Roof of a sphere dropper that hangs under a drone. Five a year, outdoors.

Datum: drone's axis, x forward, y left, mm.
- Hangs on headed posts (head 6, neck 3.5 × 3.4 long) at (-47,±50), (47,-50), (47,44); comes off by sliding 8 forward, which a latch on top of the roof, held by the two screws at x = 22.5, prevents in flight. Load 62 N in a hard landing, over all four.
- 3 mm pegs at (43,±18.5) allow that slide.
- M3 screws: (60,50), (88,42), (-8,52), (22.5,-29). A 4 mm shoulder screw: (22.5,29).
- 2.9 mm screws into parts below: (3.5,±7), (-25,-28), (10,-55), (10,-41); the last two bring 27 N along x.
- 32 mm spheres fall through at (61.5,0).
- A 4 mm tongue at x = 88 needs stops at y = -36 and 26.
- A 5 mm pin at y = -32 swings between centres x = 52.9 and 67.1, and needs stops.
- A circuit board hangs by M3 screws: (-92,-38), (-92,62), (-60,-38), (-60,62).
- 5 mm sensors: (86,33), (73,-40).

Nearly everything here is a hole in one plane, so I cut the deck by laser from 3 mm extruded acrylic, which holds its thickness to 0.15 mm; the posts' 3.4 mm necks leave it 0.4 mm of play. Cast sheet can be 3.7 mm thick, and would not go on. The deck is annealed before fitting and gets no thread locker, which would crack it. Most M3 screws have 6.9 mm flanged heads: at 0.15 N m they clamp with about 250 N, or 9 MPa.

Each keyhole has a 6.6 mm entry 8 mm behind its post, and a 3.8 mm slot that leaves the head 1.1 mm of grip each side. The pegs' slots run the same way.

Two slots end exactly where motion must stop: 62 mm long for the tongue, 19.3 mm for the pin. No separate stops are needed. The inlet is 40 mm, which gives a sphere 4 mm all round.

At the tail only two ears, 11 mm wide, reach out to the board. Rounded windows save more weight.

The part in FreeCAD (millimetres):

```python
"""Upper deck."""

import math
import FreeCAD as App
import Part
from FreeCAD import Vector

M3_CLEAR = 3.4
PLAY, CUT_PLAY = 0.2, 0.3  # each side of the shoulder screw, and of the tongue and the pegs in their slots
POST_X = 47
POST_Y = 50
KEYED_POST_Y = 44  # the front left post stands further in, so that the dropper hangs one way round only
PEGS = [(43, -18.5), (43, 18.5)]
PEG_D = 3
DECK_T = 3
FLOOR_Z = 18
DECK_NOSE, DECK_Y = 96, 60
CHAMBER_X = 60
KEY_SLIDE, KEY_D, KEY_W = 8, 6.6, 3.8  # keyholes of the quick release
LATCH_X = 22.5
LATCH_SCREW_Y = 29
GUIDE_D = 4
PILLARS = [(88, 42), (-8, 52), (LATCH_X, -LATCH_SCREW_Y), (LATCH_X, LATCH_SCREW_Y)]
BOARD_X = (-97, -55)
BOARD_HOLES = [(x, y) for x in (-92, -60) for y in (-38, 62)]
SENSOR_D = 5
GLUE_PLAY = 0.1
HATCH_HOME = (86, 33)
LEVER_HOME = (73, -40)
BRACE_SCREWS = [(-7, 8), (7, 8)]
HATCH_AT, PIERCE_AT, DOSE_AT = (88, -61), (18, -48), (-65, -12)
HATCH_TRAVEL = 30
PORT_D = 36
TONGUE_W = 4
TONGUE_Y = (-6, 26)
PIVOT_Y = 50
LEVER_SWING = 10
STOP_R = 82
STOP_PIN_D = 5
STOP_AT = (STOP_R * math.sin(math.radians(LEVER_SWING / 2)), -STOP_R * math.cos(math.radians(LEVER_SWING / 2)))
HOLDER_T = 7
HOLDER_SCREW_Y = 7
JAMB = (40, -16)


def round_corners(shape, radius):
    """The shape with all its upright edges rounded."""
    return shape.makeFillet(radius, [e for e in shape.Edges if e.BoundBox.ZLength > DECK_T / 2])


def span(u, v, radius=0):
    """The block, as thick as the deck, from u[0] to u[1] and from v[0] to v[1]."""
    block = Part.makeBox(u[1] - u[0], v[1] - v[0], DECK_T, Vector(u[0], v[0], 0))
    return round_corners(block, radius) if radius else block


def outline(points):
    """The plate, as thick as the deck, whose outline is the polygon through the points."""
    corners = [Vector(x, y, 0) for x, y in points]
    return Part.Face(Part.makePolygon(corners + corners[:1])).extrude(Vector(0, 0, DECK_T))


def circles(points, d):
    """A cylinder, as high as the deck, at each point."""
    return [Part.makeCylinder(d / 2, DECK_T, Vector(x, y, 0)) for x, y in points]


def slots(points, width):
    """At each point, a slot that runs back from it by KEY_SLIDE."""
    r = width / 2
    shapes = []
    for x, y in points:
        back = x - KEY_SLIDE
        a, b = Vector(back, y - r, 0), Vector(x, y - r, 0)
        c, d = Vector(x, y + r, 0), Vector(back, y + r, 0)
        wire = Part.Wire([
            Part.LineSegment(a, b).toShape(),
            Part.Arc(b, Vector(x + r, y, 0), c).toShape(),
            Part.LineSegment(c, d).toShape(),
            Part.Arc(d, Vector(back - r, y, 0), a).toShape(),
        ])
        shapes.append(Part.Face(wire).extrude(Vector(0, 0, DECK_T)))
    return shapes


POSTS = [(-POST_X, -POST_Y), (-POST_X, POST_Y), (POST_X, -POST_Y), (POST_X, KEYED_POST_Y)]
PIERCE_DRIVE = App.Placement(Vector(*PIERCE_AT, FLOOR_Z), App.Rotation(Vector(0, 0, 1), 90))
DOSE_DRIVE = App.Placement(Vector(*DOSE_AT, FLOOR_Z), App.Rotation())


def on_deck(drive, points):
    places = [drive.multVec(Vector(x, y, 0)) for x, y in points]
    return [(p.x, p.y) for p in places]


HOLDER_SCREWS = [(HOLDER_T / 2, y * HOLDER_SCREW_Y) for y in (-1, 1)]
ROOF_SCREWS = HOLDER_SCREWS + on_deck(PIERCE_DRIVE, BRACE_SCREWS) + on_deck(DOSE_DRIVE, [JAMB])
DECK_POSTS = [(CHAMBER_X, PIVOT_Y), *PILLARS]


def deck_openings():
    """The tongue's slot, whose ends are its stops, the holes at DECK_POSTS, and a window."""
    return [
        span((HATCH_AT[0] - TONGUE_W / 2 - CUT_PLAY, HATCH_AT[0] + TONGUE_W / 2 + CUT_PLAY), (TONGUE_Y[0] - HATCH_TRAVEL, TONGUE_Y[1])),
        *circles(DECK_POSTS, M3_CLEAR),
        span((-17, 2), (-52, -22), radius=6),
    ]


tail = BOARD_X[1] - 9
deck = outline([(tail, -DECK_Y), (DECK_NOSE - 14, -DECK_Y), (DECK_NOSE, -46), (DECK_NOSE, DECK_Y - 12), (DECK_NOSE - 24, DECK_Y), (tail, DECK_Y)])
for _, y in BOARD_HOLES[:2]:
    deck = deck.fuse(span((BOARD_X[0], BOARD_X[1] + 2), (y - 5.5, y + 5.5)))  # ears for the board
deck = round_corners(deck.removeSplitter(), 3)

cuts = deck_openings()
cuts += circles([(CHAMBER_X + 1.5, 0)], PORT_D + 4)
cuts += circles(BOARD_HOLES, M3_CLEAR)
cuts += circles(ROOF_SCREWS, 3.2)
cuts += circles([HATCH_HOME, LEVER_HOME], SENSOR_D + GLUE_PLAY)
cuts += circles([(x - KEY_SLIDE, y) for x, y in POSTS], KEY_D)
cuts += slots(POSTS, KEY_W)
cuts += slots(PEGS, PEG_D + 2 * CUT_PLAY)
cuts += circles([(LATCH_X, LATCH_SCREW_Y)], GUIDE_D + 2 * PLAY)
cuts.append(span((CHAMBER_X - STOP_AT[0] - STOP_PIN_D / 2, CHAMBER_X + STOP_AT[0] + STOP_PIN_D / 2), (PIVOT_Y + STOP_AT[1] - 4, PIVOT_Y + STOP_AT[1] + 4), 1.5))  # its ends stop the 5 mm pin
cuts.append(span((-52, -30), (-16, 36), 6))
cuts.append(span((-16, 12), (16, 42), 6))

result = deck.cut(cuts).removeSplitter()
Part.show(result)
```
